A gas nozzle stands loose in a well and rocks to follow its inlet. When the part above is lifted away, friction would draw the nozzle out with it; this piece keeps it in.

Datum: the nozzle's axis and the flat top of its block, which runs from x = -7 to 13 mm and is 23 mm along Y. The nozzle's 6.5 mm body ends 0.5 mm below that face, and a 3.94 mm stem goes on upward. It pivots 5.2 mm below the face and must reach an inlet 0.8 mm off line, 10.2 mm above the face. Two M3 screws with 5.5 mm heads come down at y = ±8 mm.

An M3 set screw at x = 9 mm must stay free for its key. A magnet stands 8.5 mm away on the other side. Overhead there is 8.2 mm, screw heads included, under a floor at about 700 °C. Vacuum; 150 a year.

The centre hole must let the stem swing yet stop the body. At the top of a 2 mm plate the stem moves 0.8 x 7.2 / 15.4 = 0.37 mm to each side, so it needs at least 4.7 mm; the body is 6.5 mm. A 5.5 mm hole lies between the two, and overlaps the body's shoulder by 0.5 mm all round.

The load is only friction, so a flat piece of 2 mm 304 stainless will do. It is laser cut with all three holes and needs no further machining. Stainless needs no coat in vacuum under a 700 °C floor.

The outline is 25 x 11 mm with round ends. Both screw heads sit fully on it, and its edge stays 2 mm from the set screw and 3 mm from the magnet. With 3 mm heads on top, the stack is 5 mm high and leaves 3.2 mm under the floor.

The model, in build123d:

```python
"""Nozzle keeper."""

from build123d import *

CLEAR = {3: 3.4, 4: 4.5, 5: 5.5}
KEEPER_L = 25
KEEPER_W = 11
KEEPER_T = 2
KEEPER_HOLE = 5.5
BLOCK_PITCH = 16
AXIS = [(0, 0)]
KEEPER_AT = [(0, side * BLOCK_PITCH / 2) for side in (-1, 1)]
KEEPER_HOLES = [(CLEAR[3], KEEPER_AT), (KEEPER_HOLE, AXIS)]


def pierce(holes):
    """Through holes along z in the piece that is being built."""
    for d, places in holes:
        with Locations(*places):
            Hole(d / 2)


with BuildPart() as keeper:
    with BuildSketch():
        SlotOverall(KEEPER_L, KEEPER_W, rotation=90)
    extrude(amount=KEEPER_T)
    pierce(KEEPER_HOLES)

result = keeper.part
```
